The upper rim of a robot's plastic skirt is thin and would give way if knocked. Four of these parts, one at each corner, back it up from the deck inside. That makes 48 a year.

- The deck is 5 mm 6061 plate, laser cut, with one M5 thread for each part. A 10 mm washer goes under the screw's head.
- Measured from the thread's axis, level with the deck's top, the rim's inner face lies 66 mm away at the back corners and 71 mm at the front ones. It is square to that line and curved in plan.
- Mouldings stray by a further 2.6 mm either way.
- Load: the robot pushing against an obstacle, 108 N, all on one part.
- It is set by hand, from above, with the skirt in place.

The distance to the rim varies from 66 - 2.6 to 71 + 2.6 mm, so 63.4 to 73.6 mm. A fixed stop would fit none of the four corners reliably; one adjustable piece serves them all.

It is a flat bar, 88 × 20 mm, laser cut from the same 5 mm plate as the deck, which saves buying another sheet. A 5.5 mm slot with 14 mm between end centres has its middle 69 mm from the nose. The nose can thus stand 62 to 76 mm from the screw, which covers the whole range.

The fitter pushes it out to the rim and tightens the screw. An M5 screw at about 3 kN holds it by friction with 0.15 × 3,000 = 450 N, four times the load. Both ends are full rounds of 10 mm radius, so no corner digs into the plastic. It is tumbled before anodising.

CAD program (CadQuery, mm):

```python
"""Rim stay. Is pushed out to the skirt's lip and screwed down there, so that the deck takes a knock on the rim."""

import cadquery as cq

DECK_T = 5
STAY = (88, 20)
STAY_REACH = 69
STAY_SETTING = 14
THREAD = {3: (0.5, 2.5, 3.4), 4: (0.7, 3.3, 4.5), 5: (0.8, 4.2, 5.5), 6: (1, 5, 6.6), 8: (1.25, 6.8, 9)}


def stay_flat():
    """The origin is the tip of its nose."""
    clearance = THREAD[5][2]
    return (
        cq.Workplane("XY")
        .pushPoints([(-STAY[0] / 2, 0)])
        .slot2D(*STAY)
        .pushPoints([(-STAY_REACH, 0)])
        .slot2D(STAY_SETTING + clearance, clearance)
    )


thickness = DECK_T

result = stay_flat().extrude(thickness)
```
